- Lower half of a carton gripper: spreads vacuum to the suction cups and carries them.
- 24 bellows cups, 38 mm across, with M10 x 1 stems 6 mm long, in six columns 42 mm apart and four rows 110 mm apart, centred.
- Above it: a flat lid with a 2 mm rubber gasket. Twelve M5 screws come down through the lid at x = ±119.5, y = ±55 and ±165, and at x = ±42, y = ±184.5; they reach 10.4 mm into the box.
- Two plugged M10 x 1 test ports are wanted, one in each long side.
- Room: 280 x 420 mm, 40 mm high.
- Load: 20 kg carton, up to 0.8 bar of vacuum inside.
- It hangs at the end of a robot arm, so weight counts. 200 a year.

An open tray closed by the lid gives every cup the same vacuum without any piping. At this number it is milled from 6061-T6 plate: no tooling, no welds to leak, and a flat gasket face from the same holding.

The tray is 250 x 380 x 31 mm and weighs about 2.4 kg. Walls are 11 mm, which leaves 3 mm on either side of the M5 threads, and those are 13 mm deep. The floor is 6 mm, the length of the cups' stems. Vacuum pulls it inward. As a plate held at its edges, 228 mm across, it sees about 0.47 x 0.08 x 228² / 6² = 54 MPa, before allowing for the cup holes.

The pocket is 25 mm deep, enough for a 10 mm test port in each long wall. Its corners have an 11 mm radius, so an ordinary end mill can clear them. The outside is painted; threads and gasket face are masked.

The model, in FreeCAD:

```python
"""Vacuum box."""

import FreeCAD as App
import Part
from FreeCAD import Vector

PITCH = {3: 0.5, 4: 0.7, 5: 0.8, 6: 1.0, 8: 1.25, 10: 1.5, 12: 1.75}
GRIP_W = 250
GRIP_L = 380
GRIP_R = 8
GRIP_H = 31
GRIP_WALL = 11
GRIP_FLOOR = 6
CUP_M = 10
PLUG_M, PLUG_SPOT = 10, (-140, -13)  # plugged test ports in both sides of the box: thread, y and z
CUPS = [((i - 2.5) * 42, (k - 1.5) * 110) for i in range(6) for k in range(4)]
GRIP_SCREWS = [(x * (GRIP_W - GRIP_WALL) / 2, y) for x in (-1, 1) for y in (-165, -55, 55, 165)] + [(x, y * (GRIP_L - GRIP_WALL) / 2) for x in (-42, 42) for y in (-1, 1)]


def slab(w, h, r, z0, z1):
    box = Part.makeBox(w, h, z1 - z0, Vector(-w / 2, -h / 2, z0))
    upright = [e for e in box.Edges if e.BoundBox.ZLength > (z1 - z0) / 2]
    return box.makeFillet(r, upright)


def rounds(d, z0, z1, spots):
    return [Part.makeCylinder(d / 2, abs(z1 - z0), Vector(x, y, min(z0, z1))) for x, y in spots]


def tap(m, z, depth, spots):
    """Blind threads from z downward (upward if depth is negative), drilled two pitches further."""
    way = 1 if depth > 0 else -1
    return rounds(m, z, z - depth, spots) + rounds(tap_drill(m), z, z - depth - way * 2 * PITCH[m], spots)


def tap_drill(m):
    return round(m - PITCH[m] + 0.01, 1)


p = slab(GRIP_W, GRIP_L, GRIP_R, -GRIP_H, 0)
p = p.cut(slab(GRIP_W - 2 * GRIP_WALL, GRIP_L - 2 * GRIP_WALL, GRIP_WALL, GRIP_FLOOR - GRIP_H, 0))
p = p.cut(rounds(CUP_M, -GRIP_H, GRIP_FLOOR - GRIP_H, CUPS))
p = p.cut(tap(5, 0, 13, GRIP_SCREWS))
p = p.cut(Part.makeCylinder(PLUG_M / 2, 2 * GRIP_W, Vector(-GRIP_W, *PLUG_SPOT), Vector(1, 0, 0)))

result = p.removeSplitter()
Part.show(result)
```
